A bundle of cables and air tubes comes up through the hollow elbow of a robot arm. It must be held where it leaves the motor's cap, so that the joint's twist stays below that point.

Origin: centre of the cap's flat top; mm. The bundle runs up the Z axis. Over a soft wrap it is 26 across, from z = 11 to 25, and two ties 4.8 wide bind it at z = 14.5 and 21.5. The cap offers M3 threads at (−23, ±8.5). A motor lead in a rubber sleeve 7.4 across comes out at (−30, 0). An earth tag 8 wide lies at (−12, −18) and points toward −X; leave it free.

Allow for a pull of 20 N on the bundle in any direction. Dry and indoors, 1,500 a year.

The bundle needs a firm back to be tied to, beside its path and not in it. An angle of 2 mm DC01 sheet does that with one bend: laser-cut, tumbled so that no edge cuts a tie, and zinc plated.

The upright tongue is 14 mm wide and 27 high, so both ties lie below its end. Its inner face stands at x = −13, where the wrap touches it. The foot is 24 wide, with two 3.4 mm holes for the cap's threads, and stays clear of the earth tag. A round notch of 9 mm in its rear edge leaves room for the lead's sleeve.

A sideways pull of 20 N at z = 18 bends the tongue's root by 20 × 17 = 340 N mm. The section of 14 × 2 then sees 340 / 9.3 = 36 MPa, which mild steel bears easily.

CAD program (build123d, mm):

```python
"""Harness anchor."""

from build123d import *

CLEAR = {3: 3.4, 4: 4.5, 5: 5.5, 10: 12}
LEAD_R = 30
LEAD_HOLE = 7
ANCHOR_SCREWS, ANCHOR_X, ANCHOR = [(-23, -8.5), (-23, 8.5)], -13, (24, 27, 14, 2)  # foot width, height, tongue width, sheet


def bent_leg(width, height, t):
    """A leg folded up, with an inner radius of t, from a sheet whose flat ends at x = 0."""
    with BuildPart() as leg:
        with BuildSketch(Plane.XZ):
            with BuildLine():
                CenterArc((0, 2 * t), 2 * t, -90, 90)
                Polyline((2 * t, 2 * t), (2 * t, height), (t, height), (t, 2 * t))
                CenterArc((0, 2 * t), t, -90, 90)
                Line((0, t), (0, 0))
            make_face()
        extrude(amount=width / 2, both=True)
    return leg.part


def pierce(*holes):
    for d, points in holes:
        with Locations(*points):
            Circle(d / 2, mode=Mode.SUBTRACT)


ANCHOR_BEND_X = ANCHOR_X - 2 * ANCHOR[3]


def anchor_foot():
    with BuildSketch() as foot:
        with Locations((ANCHOR_BEND_X, 0)):
            Rectangle(LEAD_R + ANCHOR_BEND_X - 2, ANCHOR[0], align=(Align.MAX, Align.CENTER))
        fillet(foot.vertices(), 2)
        pierce((CLEAR[3], ANCHOR_SCREWS), (LEAD_HOLE + 2, [(-LEAD_R, 0)]))
    return foot.sketch


with BuildPart() as anchor:
    extrude(anchor_foot(), ANCHOR[3])
    with Locations((ANCHOR_BEND_X, 0, 0)):
        add(bent_leg(ANCHOR[2], ANCHOR[1], ANCHOR[3]))

result = anchor.part
```
